This is the removable panel on the left of the robot's tapered nose. Contractors will replace it after knocks, so it must come off alone.

Datum: the lower rear corner of its outer surface, carried to the seam with the side wall. It runs 183 mm forward, 10.4 degrees inward from the side wall behind it, to a front panel square to the centreline. All three share one profile: upright to 97 mm, leaning in by 5 mm up to 115 mm, then upright again. The top edge meets the nose cover, 154 mm up at the rear and 130 mm at the front.

A frame rail behind the lower edge has M4 threads 19 and 159 mm along, 10 mm up. A tab of the nose cover, behind the upper edge, has M4 threads at the same distances along, 145.5 and 126.7 mm up. Rail and tab both lie 1.5 mm behind the outer surface. The panel sees sun, paint splashes and -10 to 60 °C. Build 300 a year.

Three hundred panels a year do not pay for a press tool, and the profile is made of flats. So the cheek is laser cut from 1.5 mm 5052 sheet and folded twice, by 15.5 degrees each way. The two folds carry the neighbours' creases round the nose and stiffen the panel along its length.

Both end edges follow the profile and stand back 0.4 mm from the seam, beyond what the corner angle needs. With coating on both sides, the cheek can then be lifted straight off without dragging on the wall or front panel. The top edge is cut to the slope of the nose cover.

Four 4.5 mm holes take M4 screws, two into the rail and two into the cover's tab. The 0.25 mm of play round each screw takes up folding error. Powder coat protects the sheet and gives it its colour.

The part in CadQuery (millimetres):

```python
"""Left cheek, placed as on the robot: -y is forward, +x the robot's left, z up from the ground. The brief's datum is at (155, -268, 144)."""

import math
import cadquery as cq

SKIN, SEAM = 1.5, 0.4  # each edge stands back from its seam by so much
HALF, NOSE_HALF, INSET = 155, 122, 5
SHOULDER = -268
NOSE = -448
CHIN = 144
CREASE = 241
BAND_TOP = 259
EAVE = 298
NOSE_EAVE = 274
EAVE_SCREW = 6
M4_CLEAR = 4.5
TUBE = 20
NOSE_Z = CHIN + TUBE / 2
CHEEK_SCREWS = (19, 159)  # along the cheek from the shoulder
CHEEK_ANGLE = math.degrees(math.atan2(HALF - NOSE_HALF, SHOULDER - NOSE))

LENGTH = math.hypot(HALF - NOSE_HALF, SHOULDER - NOSE)
SIDE_TURN = math.radians(CHEEK_ANGLE)  # from the cheek to the side, and to the front
FRONT_TURN = math.radians(90 - CHEEK_ANGLE)
EAVE_START = INSET * math.tan(SIDE_TURN / 2)
EAVE_END = LENGTH - INSET * math.tan(FRONT_TURN / 2)

RISE = BAND_TOP - CREASE
BAND_WIDTH = math.hypot(RISE, INSET)
BAND_ANGLE = math.degrees(math.atan2(INSET, RISE))
BEND_BACK = SKIN * math.tan(math.radians(BAND_ANGLE / 2))


def cheek_eave(along):
    return EAVE + (NOSE_EAVE - EAVE) * (along - EAVE_START) / (EAVE_END - EAVE_START)


def wall_back(turn):
    """How far an upright wall's end stands back from its corner."""
    return SKIN * math.tan(turn / 2) + SEAM


def band_back(turn, v):
    """How far the band's end stands back from the lower corner, at v up the band."""
    lean = math.tan(math.acos((RISE**2 * math.cos(turn) + INSET**2) / BAND_WIDTH**2) / 2)
    slant = INSET * math.tan(turn / 2) / BAND_WIDTH
    return slant * v + (SKIN * lean + SEAM) * math.hypot(1, slant)


def bend(x, z, start, end, axis_x):
    """A bend that begins at the level edge of an upright wall with its outer face at x."""
    return (
        cq.Workplane("XY", origin=(0, 0, z))
        .moveTo(x - SKIN / 2, -(start + end) / 2)
        .rect(SKIN, end - start)
        .revolve(BAND_ANGLE, (axis_x, 0), (axis_x, -1))
    )


# The cheek is drawn facing +x with its shoulder at the origin, and runs along -y
low_start, low_end = wall_back(SIDE_TURN), LENGTH - wall_back(FRONT_TURN)
low_top = CREASE - 2 * BEND_BACK
low = (
    cq.Workplane("YZ")
    .polyline([(-low_start, CHIN), (-low_end, CHIN), (-low_end, low_top), (-low_start, low_top)])
    .close()
    .extrude(-SKIN)
)

v0, v1 = 2 * BEND_BACK, BAND_WIDTH - BEND_BACK
band_start, band_end = band_back(SIDE_TURN, v0), LENGTH - band_back(FRONT_TURN, v0)
band_top_start, band_top_end = band_back(SIDE_TURN, v1), LENGTH - band_back(FRONT_TURN, v1)
band = (
    cq.Workplane(cq.Plane(origin=(0, 0, CREASE), xDir=(0, 1, 0), normal=(RISE, 0, INSET)))
    .polyline([(-band_start, v0), (-band_end, v0), (-band_top_end, v1), (-band_top_start, v1)])
    .close()
    .extrude(-SKIN)
)

up_start, up_end = EAVE_START + wall_back(SIDE_TURN), EAVE_END - wall_back(FRONT_TURN)
up_bottom = BAND_TOP + BEND_BACK
up = (
    cq.Workplane("YZ", origin=(-INSET, 0, 0))
    .polyline([
        (-up_start, up_bottom),
        (-up_end, up_bottom),
        (-up_end, cheek_eave(up_end)),
        (-up_start, cheek_eave(up_start)),
    ])
    .close()
    .extrude(-SKIN)
)

# Both bends have an inner radius of SKIN
low_bend = bend(0, low_top, max(low_start, band_start), min(low_end, band_end), -2 * SKIN)
up_bend = bend(-INSET, up_bottom, max(up_start, band_top_start), min(up_end, band_top_end), SKIN - INSET)

screws = (
    cq.Workplane("YZ")
    .pushPoints(
        [(-u, NOSE_Z) for u in CHEEK_SCREWS]
        + [(-u, cheek_eave(u) - EAVE_SCREW) for u in CHEEK_SCREWS]
    )
    .circle(M4_CLEAR / 2)
    .extrude(2 * INSET, both=True)
)

result = (
    low.union(low_bend)
    .union(band)
    .union(up_bend)
    .union(up)
    .cut(screws)
    .rotate((0, 0, 0), (0, 0, 1), -CHEEK_ANGLE)
    .translate((HALF, SHOULDER, 0))
)
```
